Users change a vacuum nozzle from carpet to hard floor by pushing this knob 34 mm sideways with a finger or shoe, at up to 20 N, and they read the setting from it. It stands on a slide whose face rises 16° to the rear and has an upright 3.3 mm hole, reachable from below, through which a 2.9 mm tapping screw reaches 6.4 mm above the face; from that hole's centre on the face, the well round the knob reaches 6.3 mm forward and 6.2 mm back at its floor and is 57 mm long. Behind the well the roof passes 10.9 mm up at 9.7 mm back and 18.4 mm up at 28.7 mm back, with two marks 15.7 mm back and 17 mm to each side. Someone may stand on it with 100 N. Output is 300,000 a year.

The knob must be easy to push, show one of two marks and bear a shoe. It is injection moulded in silver ABS, so the colour cannot wear off under shoes.

The foot is about 19 mm wide and fills the well from front to back with a few tenths of a millimetre to spare, which leaves room for the full travel sideways. From it a pointer reaches back over the roof, following its slope without touching. A window in the pointer comes to stand over a mark at each end of the travel; it widens upward, so the mark can be seen from a standing height and the mould halves can shut it off.

The body is hollow from below, with walls of about 1.8 mm, to limit sink marks on the visible face; only the rear wall thickens, to 3.4 mm under the pointer. A boss and a rib from front to back remain inside. The boss takes a screw from below, and the rib helps carry the shoe's weight to the slide. The rib is only 1.2 mm thick where it meets the 1.9 mm top, as a rib of 3.7 mm would sink the visible face. The screw's hole runs on past the screw's tip to about 2 mm below that face; if it ended 1.8 mm lower, the solid end of the boss would sink the face too. The top will still sink where the rear wall runs into the solid pointer, as the plastic is about 4 mm thick there. Thinning it would weaken the pointer under a shoe, so the mould must be gated at this spot, on the pointer's underside, to keep it packed while it cools. The boss's wall must hold the screw and is 2.1 mm thick at the top, so a faint ring may still show there; the boss stands within 1 mm of the rear wall, so the same gate helps to pack it.

The part in CadQuery (millimetres):

```python
"""Knob. The centre of the slide's hole, on the slide's face, is at (0, 16.3, 22.6); y runs to the rear and z up."""

import cadquery as cq

DRAFT = 1
TAPER = 0.011  # of the screw's boss and hole, a side
KNOB_Y = 16.3
KNOB_W = 19
POINTER_W = 11.5
KNOB_BROW = 4
KNOB_PROFILE = [(10.3, 19), (11.3, 33), (36.8, 41.5), (37, 38.9), (23.2, 33), (22, 19)]
PLATE = cq.Workplane("XY", origin=(0, KNOB_Y, 22.6)).transformed(rotate=(16, 0, 0)).plane


def about(middle, width):
    return middle - width / 2, middle + width / 2


def block(x, y, z, taper=DRAFT):
    """A block between pairs of x, y and z that narrows from the first z to the second."""
    return (
        cq.Workplane("XY", origin=(sum(x) / 2, sum(y) / 2, z[0]))
        .rect(x[1] - x[0], y[1] - y[0])
        .extrude(z[1] - z[0], taper=taper)
    )


def post(d, z, at=(0, 0), slope=TAPER):
    """A round post or bore, d across at the first z, that narrows toward the second."""
    height = z[1] - z[0]
    return cq.Workplane(
        obj=cq.Solid.makeCone(d / 2, d / 2 - slope * height, height, cq.Vector(*at, z[0]), cq.Vector(0, 0, 1))
    )


def prism(plane, points, width):
    """An outline on the plane, drawn out to both sides."""
    return cq.Workplane(plane).workplane(offset=-width / 2).polyline(points).close().extrude(width)


def knob_room():
    """The hollow in the knob, round its screw boss and rib."""
    return (
        block(about(0, KNOB_W - 3.6), (12.2, 20.3), (19, 40), 2)
        .intersect(prism("YZ", [(10, 19), (10, 28), (14.5, 32.1), (22, 34.6), (22, 19)], 30))
        .cut(post(5.8, (18, 40), (0, KNOB_Y), -TAPER))
        .cut(block((-0.35, 0.35), (10, 22), (18, 40), -DRAFT))  # 1.2 thick at the top, against sink marks
        .union(post(2.3, (19, 32.4), (0, KNOB_Y)))  # cores the boss up to the top
    )


def knob_window():
    """Rounded rectangles, one above the other."""
    lower = cq.Sketch().rect(6.4, 5.5).vertices().fillet(1)
    upper = cq.Sketch().rect(10.4, 10).vertices().fillet(1)
    return (
        cq.Workplane("XY")
        .placeSketch(
            lower.moved(cq.Location(cq.Vector(0, 31.25, 33))),
            upper.moved(cq.Location(cq.Vector(0, 30, 42))),
        )
        .loft(ruled=True)
    )


side = (
    prism("YZ", KNOB_PROFILE, 2 * KNOB_W)
    .edges(cq.selectors.NearestToPointSelector((0, *KNOB_PROFILE[1])))
    .fillet(KNOB_BROW)
)
plan = [(KNOB_W / 2 + 0.3, 9), (KNOB_W / 2 + 0.3, 22), (POINTER_W / 2 + 1, 38)]
outline = (
    cq.Workplane("XY", origin=(0, 0, 18))
    .polyline(plan + [(-x, y) for x, y in plan[::-1]])
    .close()
    .extrude(30, taper=2.5)
)
knob = side.intersect(outline).intersect(cq.Workplane(PLATE).rect(100, 100).extrude(60))

# round the outer edges, but not those of the underside or across the brow
underside = knob.faces().filter(lambda face: face.normalAt().z < 0).edges().vals()
knob = (
    knob.edges()
    .filter(lambda edge: not any(edge.isSame(other) for other in underside))
    .filter(lambda edge: edge.Center().y > KNOB_Y or abs(edge.Center().x) > 1)
    .fillet(1.2)
)

result = knob.cut(knob_room()).cut(knob_window())
```
